Three link joints on each robot end in an open bearing bore, and each needs a cover that also lets grease in. That makes 600 covers a year.

Depths count inward from the joint's outer face. The bore is 79.96 mm across, with a 0.8 mm chamfer at its mouth, and the face round it is 106 mm across. A lock nut, 52 mm over its outside, ends at 2 mm depth, and the pin that carries it at 1 mm. The pin's end has a hole in its centre, 20 mm across and 9 mm deep. The bearing's outer ring begins at about 14 mm.

Grease is pumped in from outside, passes both bearings and leaves by an outlet at the far end. Our grease fittings have an M8x1 thread, and a flat plug with a 14 mm collar closes the hole afterwards. The cover must keep dust out, carry no load, and come off for service without being spoiled. Nut and pin turn slowly against it.

With no load to carry, the cover can be light. It is turned from aluminium bar and powder-coated, with its fit and its thread masked.

A rim 8 mm deep and 80.04 mm across is pressed into the bore. It is 0.08 mm over size, and its 4 mm wall can give a little. No screws are needed, and the fit keeps dust out. The plate is 90 mm across and 3 mm thick; its edge lands on the joint's face and sets the depth. The chamfer opens the bore to 81.56 mm, so an 82 mm plate would have a seat only 0.22 mm wide, and deburring would take that away. At 90 mm it lands on 4.2 mm all round. Inside the rim 72 mm are free, well clear of the nut.

A 3 mm plate holds too little thread for a grease fitting. The pin's hole gives room for a 16 mm boss, 8 mm long, so the M8x1 thread is 10.5 mm long in all. A shallow spot face seats the plug's collar.

The same thread takes the cover off: a long screw pushes against the bottom of the pin's hole. The room round the boss is milled out after turning.

The model, in CadQuery:

```python
"""Link cap. z = 0 is the joint's outer face and z points outward, so depths into the joint are negative."""

import cadquery as cq

PRESS = 0.04
BORE = 80  # the joint's nominal bore
CUP_SEAT = BORE - PRESS
LINK_CAP = 90  # the plate lands on the joint's face, well outside the bore's chamfer
LINK_CAP_PROUD = 3
LINK_CAP_SPIGOT, LINK_CAP_ROOM, LINK_CAP_BOSS = 8, 72, 16

r, end = CUP_SEAT / 2 + PRESS, -LINK_CAP_SPIGOT
LINK_CAP_SECTION = [
    (0, end),
    (LINK_CAP_BOSS / 2, end),
    (LINK_CAP_BOSS / 2, 0),
    (LINK_CAP_ROOM / 2, 0),
    (LINK_CAP_ROOM / 2, end),
    (r - 0.5, end),
    (r, end + 1.5),
    (r, 0),
    (LINK_CAP / 2, 0),
    (LINK_CAP / 2, LINK_CAP_PROUD - 0.8),
    (LINK_CAP / 2 - 0.8, LINK_CAP_PROUD),
    (0, LINK_CAP_PROUD),
]

piece = cq.Workplane("XZ").polyline(LINK_CAP_SECTION).close().revolve(360, (0, 0, 0), (0, 1, 0))

# the plug's thread takes the grease gun, and the screw that pushes the cap off
piece = piece.faces(">Z").workplane(origin=(0, 0, LINK_CAP_PROUD)).cboreHole(8, 16, 0.5)

result = piece
```
